Design the rigid body of a suction cup for oily sheet metal, 1,600 a year. Heights are above the sheet, in mm.

It swivels on a 30 ball centred at 52. A steel bell 72 across closes over the ball; its flat underside lies at 46, with a 42.1 recess, 6 deep, for centring and three blind M6 threads on a 28 radius. A rubber ring grips a 176 rim from 8 to 24, with a tongue in a 168 groove from 13 to 19. A hose elbow, G1/4 with an 8 long stud and a 17 hexagon, must clear the bell. The cup works at up to -86 kPa and may be pulled with up to 2,700 N. Thin sheet must not be sucked up into it, and the ball needs a store of grease.

A hollow, ribbed shape in these numbers suits a gravity die, with A356 for a tight, light casting. Inner walls draft 3°. The ball seat, spigot, rim and groove are turned afterwards, and so are the dome's top, where bell and elbow seat, and its outer side, which has no draft.

The middle is a solid hub 74 mm across, from 24 to 46 mm high. It holds the lower half of the ball in a seat of 15.1 mm radius, with a 14 mm grease pocket below that does not break through. A 42 mm spigot centres the bell. The three screws come up through the hub, where 12 mm spot faces give sealing washers a flat seat.

Round the hub the dome is hollow, with 7 mm walls. Its roof is 10 mm thick, so the elbow's whole stud finds thread. At 48 mm from the axis the elbow's hexagon clears the bell by 2 mm. Six ribs reach down to 10 mm above the sheet: they stiffen the dome and stop thin sheet from dishing.

The model, in FreeCAD:

```python
"""Cup base."""

import math

import FreeCAD as App
import Part
from FreeCAD import Vector

ORIGIN = Vector(0, 0, 0)
UP = Vector(0, 0, 1)
DOWN = Vector(0, 0, -1)
PORT = 13.16
CLEAR = {3: 3.4, 4: 4.5, 6: 6.6, 8: 9, 10: 11}
BALL_D = 30
BALL_PLAY = 0.2
BALL_Z = 52
RIM_D, RIM_Z0, RIM_Z1, RIM_LEAD = 176, 8, 24, 1.5
GROOVE_D, GROOVE_Z0, GROOVE_Z1 = 168, 13, 19
DOME_D, DOME_Z, DOME_FOOT_Z, DOME_WALL, DOME_ROOF, DOME_R = 134, 46, 27, 7, 10, 4
HUB_D, HUB_Z, RIBS, RIB_T, RIB_FILLET, WEB_Z, DRAFT = 74, 24, 6, 6, 1.5, 19, 3
SPIGOT_D = 42
SPIGOT_Z = 51.5
GREASE_D = 14
GREASE_Z = 34
BELL_SCREW_R = 28
SPOT_D = 12
SPOT_Z = HUB_Z + 1.5
CUP_PORT_R = 48


def polar(r, count, start=0):
    return [(r * math.cos(math.radians(start + 360 * k / count)), r * math.sin(math.radians(start + 360 * k / count))) for k in range(count)]


BELL_SCREW_XY = polar(BELL_SCREW_R, 3, 60)


def outline(points):
    """A face in the XZ plane through corners (x, z) or (x, z, radius)."""
    corners, runs = [Vector(p[0], 0, p[1]) for p in points], []
    for k, (point, corner) in enumerate(zip(points, corners)):
        r = point[2] if len(point) > 2 else 0
        if not r:
            runs.append([corner])
            continue
        a = (corners[k - 1] - corner).normalize()
        b = (corners[(k + 1) % len(corners)] - corner).normalize()
        half = a.getAngle(b) / 2
        middle = (a + b).normalize()
        runs.append([corner + a * (r / math.tan(half)), corner + middle * (r / math.sin(half) - r), corner + b * (r / math.tan(half))])
    edges = []
    for run, following in zip(runs, runs[1:] + runs[:1]):
        if len(run) == 3:
            edges.append(Part.Arc(*run).toShape())
        edges.append(Part.LineSegment(run[-1], following[0]).toShape())
    return Part.Face(Part.Wire(edges))


def turned(profile):
    """Revolves (radius, z) corners about Z."""
    return outline(profile).revolve(ORIGIN, UP, 360)


SOCKET_R = (BALL_D + BALL_PLAY) / 2


def base_casting(outside):
    """The cup base inside the given outer profile: hollow under its dome, with ribs that also keep thin sheet from dishing."""
    lean = math.tan(math.radians(DRAFT))
    roof, wall, hub, rim = DOME_Z - DOME_ROOF, DOME_D / 2 - DOME_WALL, HUB_D / 2, GROOVE_D / 2 - 6
    body = turned([(0, HUB_Z), (hub, HUB_Z, 3), (hub + (roof - HUB_Z) * lean, roof, 3), (wall - (roof - WEB_Z) * lean, roof, 3), (wall, WEB_Z, 4),
                   (rim, WEB_Z, 2), (rim + 1, outside[0][1]), *outside])

    x, foot, top = hub - 10, RIB_T / 2 - 0.5, RIB_T / 2 - 0.5 + (roof - RIM_Z0) * lean
    section = Part.Face(Part.makePolygon([Vector(x, foot, RIM_Z0 + 2), Vector(x, top, roof + 2), Vector(x, -top, roof + 2),
                                          Vector(x, -foot, RIM_Z0 + 2), Vector(x, foot, RIM_Z0 + 2)]))
    side = outline([(hub - 10, HUB_Z + 1), (hub - 4, RIM_Z0 + 2), (rim + 3, RIM_Z0 + 2), (rim + 3, WEB_Z + 2), (wall + 2, WEB_Z + 2), (wall + 1, roof + 2), (hub - 10, roof + 2)])
    side.translate(Vector(0, -RIB_T, 0))
    rib = section.extrude(Vector(RIM_D / 2, 0, 0)).common(side.extrude(Vector(0, 2 * RIB_T, 0))).Solids[0]
    ribs = [rib.rotated(ORIGIN, UP, 180 / RIBS + 360 * k / RIBS) for k in range(RIBS)]
    casting = body.fuse(ribs).removeSplitter()

    # The edges where the ribs meet the body touch both
    joints = []
    for edge in casting.Edges:
        middle = Part.Vertex(edge.valueAt((edge.FirstParameter + edge.LastParameter) / 2))
        if middle.distToShape(body)[0] < 0.01 and any(middle.distToShape(r)[0] < 0.01 for r in ribs):
            joints.append(edge)
    return casting.makeFillet(RIB_FILLET, joints)


rim, groove, spigot = RIM_D / 2, GROOVE_D / 2, SPIGOT_D / 2
part = base_casting([(rim - RIM_LEAD, RIM_Z0), (rim, RIM_Z0 + RIM_LEAD), (rim, GROOVE_Z0), (groove, GROOVE_Z0), (groove, GROOVE_Z1), (rim, GROOVE_Z1), (rim, RIM_Z1),
                     (DOME_D / 2, DOME_FOOT_Z, DOME_R), (DOME_D / 2, DOME_Z, DOME_R), (spigot, DOME_Z), (spigot, SPIGOT_Z - 1), (spigot - 1, SPIGOT_Z), (0, SPIGOT_Z)])
part = part.cut(Part.makeSphere(SOCKET_R, Vector(0, 0, BALL_Z)))
part = part.cut(Part.makeCylinder(GREASE_D / 2, BALL_Z - GREASE_Z, Vector(0, 0, GREASE_Z), UP))
for x, y in BELL_SCREW_XY:
    part = part.cut(Part.makeCylinder(CLEAR[6] / 2, DOME_Z - HUB_Z, Vector(x, y, HUB_Z), UP))
    part = part.cut(Part.makeCylinder(SPOT_D / 2, SPOT_Z - HUB_Z, Vector(x, y, HUB_Z), UP))
part = part.cut(Part.makeCylinder(PORT / 2, DOME_ROOF, Vector(CUP_PORT_R, 0, DOME_Z), DOWN))

result = part.removeSplitter()
Part.show(result)
```
